- Carries two cable connectors on top of a camera head, and covers their wiring. 150 a year.
- Datum: midway between the connectors on the housing's flat face; y points outward, z up.
- Connectors: HR10A, 6-way at x -10 (M8, 7.3 over its flat) and 12-way at x +10 (M11, 10.2 over its flat). Bodies reach 6.5 mm behind the panel's face. Box spanners are 14.5 and 17.5 mm outside.
- A 1.6 mm board, 34.5 x 14.5, sits 0.5 mm behind the bodies and must clear the housing.
- Housing: M3 threads at (±23, 4) and (0, -12.5); its edge is at y 10.5. A 1 mm gasket goes between.
- Neighbouring covers: flanks through (0, -19.4), rising 30° to each side.
- A sheet-metal cable bracket lies on top under the outer screws; its bend, 2.25 mm inside radius, starts at y 8.75. A snagged cable presses there with up to about 270 N.
- Dust; cable screens need earthing.

Height comes first. Connector body, gap and board take 6.5 + 0.5 + 1.6 = 8.6 mm, so a 9 mm cap keeps the board 0.4 mm off the housing.

I mill it from 6061 bar, inside first, then the top. It is anodised with the connector and screw seats masked, so the cable screens find bare metal.

The panel is 2 mm thick. Each connector hole has its flat, so the connector cannot turn as its nut is tightened. The room behind is 15.5 mm wide, opened to 18 mm round the larger nut, and takes both spanners.

Three feet stand on the housing round the screws. Between them a 0.8 mm deep seat squeezes the 1 mm gasket by 20 %, and the screws clamp metal on metal.

The slanted sides keep 1 mm from the covers. The top outer edge is bevelled by 1.75 mm, back to where the bracket's bend begins, so the bracket lies flat.

CAD program (CadQuery, mm):

```python
"""Connector cap."""

import math
import cadquery as cq

CLEAR = {2: 2.4, 3: 3.4, 5: 5.5}
SUNK_D = 6
CAP_SUNK = 2.5
LONG = 64.5
COVER_W = 60
GASKET_SEAT = 0.8
CAP_W, CAP_TIP, CAP_H, CAP_GAP, CAP_CORNER, CAP_CHAMFER = 60, 37.5, 9, 1, 5, 1
CAP_SCREW_X, CAP_SCREW_Y, CAP_INNER_SCREW_Y = 23, 58, 41.5
SOCKET_X, SOCKET_Y = 10, 54
CAP_PANEL, CAP_ROOM_W, SPANNER_ROOM = 2, 15.5, 18  # the room takes box spanners of 10 (14.5 outside) and 13 (17.5 outside)
CAP_SEAT_W, CAP_SEAT_FROM = 41, 44  # the gasket lies between the cap's three feet
SMALL = dict(thread=8, flat=7.3)
LARGE = dict(thread=11, flat=10.2)
SOCKET_PLAY = 0.1
BRACKET_R = 2.25
BRACKET_GAP = 0.5
BEND_CHAMFER = BRACKET_R - BRACKET_GAP  # the cap's outer edge is bevelled back to where the bracket's bend begins


def pair(x, y):
    return [(-x, y), (x, y)]


def cap_outline():
    """About the middle between the sockets; the slanted sides follow the covers."""
    def side_y(x):
        return (COVER_W / 2 + CAP_GAP + x * math.cos(math.radians(60))) / math.sin(math.radians(60))

    tip_x = (CAP_TIP - side_y(0)) * math.tan(math.radians(60))
    half = [(tip_x, CAP_TIP), (CAP_W / 2, side_y(CAP_W / 2)), (CAP_W / 2, LONG)]
    points = half + [(-x, y) for x, y in half[::-1]]
    return [(x, y - SOCKET_Y) for x, y in points]


def flatted(kind, x, play=0.0):
    """The section of a socket's threaded body, or with play its panel hole (Hirose HR10A cut-out)."""
    r = kind["thread"] / 2 + play
    flat_y = kind["thread"] / 2 - kind["flat"] - play
    flat_x = math.sqrt(r**2 - flat_y**2)
    return (
        cq.Workplane("XY", origin=(x, 0, 0))
        .moveTo(-flat_x, flat_y)
        .threePointArc((0, r), (flat_x, flat_y))
        .close()
    )


def make_connector_cap():
    cap = (
        cq.Workplane("XY")
        .polyline(cap_outline())
        .close()
        .extrude(CAP_H)
        .edges("|Z and (<X or >X) and (not >Y)")
        .fillet(CAP_CORNER)
        .faces(">Z")
        .edges()
        .chamfer(CAP_CHAMFER)
    )

    # Bevel under the bracket's bend
    bevel = (
        cq.Workplane("YZ", origin=(0, LONG - SOCKET_Y, CAP_H))
        .polyline([(0, 0), (-BEND_CHAMFER, 0), (0, -BEND_CHAMFER)])
        .close()
        .extrude(CAP_W / 2, both=True)
    )
    cap = cap.cut(bevel)

    # Gasket seat and room for the nuts
    seat = (
        cq.Workplane("XY")
        .center(0, CAP_SEAT_FROM - SOCKET_Y + CAP_SEAT_W / 2)
        .rect(CAP_SEAT_W, CAP_SEAT_W)
        .extrude(GASKET_SEAT)
    )
    room = (
        cq.Workplane("XY")
        .slot2D(2 * SOCKET_X + CAP_ROOM_W, CAP_ROOM_W)
        .extrude(CAP_H - CAP_PANEL)
    )
    spanner_room = (
        cq.Workplane("XY")
        .center(SOCKET_X, 0)
        .circle(SPANNER_ROOM / 2)
        .extrude(CAP_H - CAP_PANEL)
    )
    cap = cap.cut(seat).cut(room).cut(spanner_room)
    for kind, x in ((SMALL, -SOCKET_X), (LARGE, SOCKET_X)):
        cap = cap.cut(flatted(kind, x, SOCKET_PLAY).extrude(CAP_H))

    return (
        cap.faces(">Z")
        .workplane(origin=(0, 0, CAP_H))
        .pushPoints(pair(CAP_SCREW_X, CAP_SCREW_Y - SOCKET_Y))
        .hole(CLEAR[3])
        .faces(">Z")
        .workplane(origin=(0, 0, CAP_H))
        .pushPoints([(0, CAP_INNER_SCREW_Y - SOCKET_Y)])
        .cboreHole(CLEAR[3], SUNK_D, CAP_SUNK)
    )


result = make_connector_cap()
```
